This box beside the robot's elbow shields the welding gun's coupling from spatter and water. Measure from its front end, centreline and underside. Separate 2 mm end walls, 150 × 70 mm, close it at 0 and 356 mm.

It stands on a steel carrier with M6 threads at 146 and 324 mm, 42 mm to each side, and one for an earth stud at 254 mm, 48 mm to the near side. The coupling stands across at 220 mm, 56 mm high, on a foot 113 mm long with M4 screws 103 mm apart, threaded into the carrier. It goes in from above; its plugs, before and behind, are reached from the near side.

A lid takes M4 screws at 16, 124, 232 and 340 mm, 64 mm to each side. A near-side plate takes six, at 106, 222 and 338 mm, 17 and 53 mm up. A grommet for a 32 mm hole sits on the far side at 58 mm, 35 mm up. 400 a year.

The end walls are separate, so the body can be one folded trough, 352 mm long. I take 2 mm DC01, laser-cut with every opening in the flat, then bent four times. It is powder coated only after the end walls are welded in, with a bare patch left for the earth stud.

The top edges turn inward as lips that carry the lid's screws. They leave an opening of 114 mm, which just passes the coupling's 113 mm foot.

On the near side two windows of 88 × 34 mm lie 56 mm before and behind the side plate's middle, one in front of each plug. The sheet between them keeps that wall stiff and holds the plate's middle screws.

Two millimetres would hold fewer than three turns of an M4 thread. So the fourteen cover screws get 5.4 mm holes for self-clinching nuts, pressed in from inside. The floor needs only clearance holes, as its screws find their threads in the carrier.

The part in build123d (millimetres):

```python
"""Junction box. x = 0 lies 104 mm behind the front end, which is at x = -104 with its end wall on; the near side is at -y."""

import math
from typing import NamedTuple
from build123d import *

ELBOW_OFFSET = 330
PITCH = {3: 0.5, 4: 0.7, 5: 0.8, 6: 1, 8: 1.25, 10: 1.5, 12: 1.75, 16: 2}
CLEARANCE = {3: 3.4, 4: 4.5, 5: 5.5, 6: 6.6, 8: 9, 10: 11, 12: 14, 16: 17.5, 20: 22}


def level(z, x=0, y=0):
    """A face that looks up."""
    return Plane((x, y, z), (1, 0, 0), (0, 0, 1))


def side(y, x=0, z=0):
    """A face that looks to the near side."""
    return Plane((x, y, z), (1, 0, 0), (0, -1, 0))


def behind(plane, depth=0):
    """The face that looks the other way, so far behind this one."""
    return Plane(plane.origin - plane.z_dir * depth, plane.x_dir, -plane.z_dir)


def on(plane, x=0, y=0, z=0, angle=0):
    return Plane(plane.location * Pos(x, y, z) * Rot(0, 0, angle))


def polar(radius, angle):
    return radius * math.cos(math.radians(angle)), radius * math.sin(math.radians(angle))


def ring(circle, count, first=0):
    return [polar(circle / 2, first + 360 * k / count) for k in range(count)]


def grid(xs, ys):
    return [(x, y) for x in xs for y in ys]


class Screws(NamedTuple):
    plane: Plane  # the joint face, looking toward the heads
    points: list
    size: int
    grip: float
    length: int
    washer: float = 0

    @property
    def thread(self):
        return self.length - self.grip - self.washer + 2 * PITCH[self.size]

    @property
    def drilled(self):
        return self.thread + 3 * PITCH[self.size]


def at(plane, screws):
    """A unit's screws, where the unit stands."""
    return screws._replace(plane=Plane(plane.location * screws.plane.location))


class Socket(NamedTuple):
    flange: tuple
    holes: tuple
    cut: tuple


SOCKET_16 = Socket((113, 43), (103, 32), (86, 35))
SOCKET_THICK = 4
FOAM_GAP = 2
CONTACT_WASHER = (4.3, 8, 0.5)  # its teeth go through the powder coat and earth a cover
TAIL_HEIGHT = 14
SHEET = 2
BRACKET = 6
EARTH_HOLE = Screws(level(TAIL_HEIGHT, 368, 150), [(0, 0)], 6, 0, 7)
BOX = Plane(Pos(0, 0, ELBOW_OFFSET) * Rot(45, 0, 0) * Pos(0, 0, 138))
BOX_FROM, BOX_TO, BOX_WIDTH, BOX_HEIGHT, BOX_LIP = -104, 252, 150, 70, 17
BOX_SCREWS = Screws(BOX, grid((42, 220), (-42, 42)), 6, SHEET, 8)
LID_SCREWS = Screws(BOX.offset(BOX_HEIGHT), grid((-88, 20, 128, 236), (-64, 64)), 4, FOAM_GAP + SHEET, 10, CONTACT_WASHER[2])
BOX_SIDE = Plane(BOX.location * side(-BOX_WIDTH / 2, 118, BOX_HEIGHT / 2).location)
BOX_WINDOW = (88, 34)
BOX_WINDOWS = grid((-56, 56), (0,))
BOX_PLATE_HOLES = LID_SCREWS._replace(plane=level(0), points=grid((-116, 0, 116), (-18, 18)))
BOX_PLATE_SCREWS = at(BOX_SIDE, BOX_PLATE_HOLES)
OUTLET = behind(side(BOX_WIDTH / 2, -46, BOX_HEIGHT / 2))
GROMMET_HOLE = 32
COUPLINGS = [on(BOX, 116, 0, SHEET), behind(on(BOX, 180, 10, angle=90), BRACKET)]  # for the gun in the box, for motors 5 and 6 under it
COUPLING_HOLES = Screws(level(0), ring(SOCKET_16.holes[0], 2, 90), 4, SOCKET_THICK, 8)
COUPLING_SCREWS = [at(COUPLINGS[0].offset(-SHEET), COUPLING_HOLES._replace(grip=SOCKET_THICK + SHEET, length=12)), at(COUPLINGS[1], COUPLING_HOLES)]
BOX_EARTH = Screws(on(BOX, 150, -48), [(0, 0)], EARTH_HOLE.size, SHEET, EARTH_HOLE.length)  # it bonds box and carrier
CLINCH_HOLE = 5.4


def outline(points, plane=Plane.XY, radius=0):
    face = Face(Wire.make_polygon([(*p, 0) for p in points]))
    face = face if face.normal_at().Z > 0 else Face(Wire.make_polygon([(*p, 0) for p in points[::-1]]))
    return plane * (face.fillet_2d(radius, face.vertices()) if radius else face)


def panel(x0, x1, y0, y1, plane=Plane.XY, radius=0):
    return outline([(x0, y0), (x1, y0), (x1, y1), (x0, y1)], plane, radius)


def square(width, height, plane=Plane.XY, radius=0):
    return panel(-width / 2, width / 2, -height / 2, height / 2, plane, radius)


def strip(points, thick, plane, radius):
    """The section of a bent sheet round its middle line, with that inner radius."""
    points = [Vector(p) for p in points]
    ways = [(b - a).normalized() for a, b in zip(points, points[1:])]
    turns = list(zip(points, ways[:1] + ways, ways + ways[-1:]))
    edges = [[p + Vector(-(a + b).Y, (a + b).X) * (hand * thick / 2 / (1 + a.dot(b))) for p, a, b in turns] for hand in (-1, 1)]
    face = Face(Wire.make_polygon(edges[0] + edges[1][::-1]))
    for hand, corners in zip((-1, 1), edges):
        for corner, (_, a, b) in zip(corners[1:-1], turns[1:-1]):
            face = face.fillet_2d(radius if a.cross(b).Z * hand > 0 else radius + thick, [face.vertices().sort_by_distance(corner)[0]])
    return plane * face


def fold_x(points, thick, x0, x1, radius=0):
    """Bent sheet with its section (y, z), from x0 to x1."""
    extrude(strip(points, thick, Plane.YZ.offset(x0), radius or thick), x1 - x0, dir=(1, 0, 0))


def rods(plane, points, d, z0, z1):
    return [Solid.make_cylinder(d / 2, z1 - z0, on(plane, x, y, z0)) for x, y in points]


def holes(plane, points, d, z0, z1):
    add(rods(plane, points, d, z0, z1), mode=Mode.SUBTRACT)


def clear(*sets):
    for s in sets:
        holes(s.plane, s.points, CLEARANCE[s.size], -0.5, s.grip + 0.5)


def within(plane, screws):
    """Screws, as seen from a piece that stands on that plane."""
    return at(Plane(plane.location.inverse()), screws)


y, low, high = (BOX_WIDTH - SHEET) / 2, SHEET / 2, BOX_HEIGHT - SHEET / 2
with BuildPart() as box:
    fold_x([(BOX_LIP - y, high), (-y, high), (-y, low), (y, low), (y, high), (y - BOX_LIP, high)], SHEET, BOX_FROM + SHEET, BOX_TO - SHEET)
    for x, z in BOX_WINDOWS:
        extrude(square(*BOX_WINDOW, on(within(BOX, BOX_PLATE_SCREWS).plane, x, z), 8), -SHEET, mode=Mode.SUBTRACT)
    holes(OUTLET, [(0, 0)], GROMMET_HOLE, -SHEET, 0)
    clear(*(within(BOX, s) for s in (BOX_SCREWS, BOX_EARTH, COUPLING_SCREWS[0])))
    for screws in (LID_SCREWS, BOX_PLATE_SCREWS):
        holes(within(BOX, screws).plane, screws.points, CLINCH_HOLE, -SHEET - 0.5, 0.5)

result = box.part
```
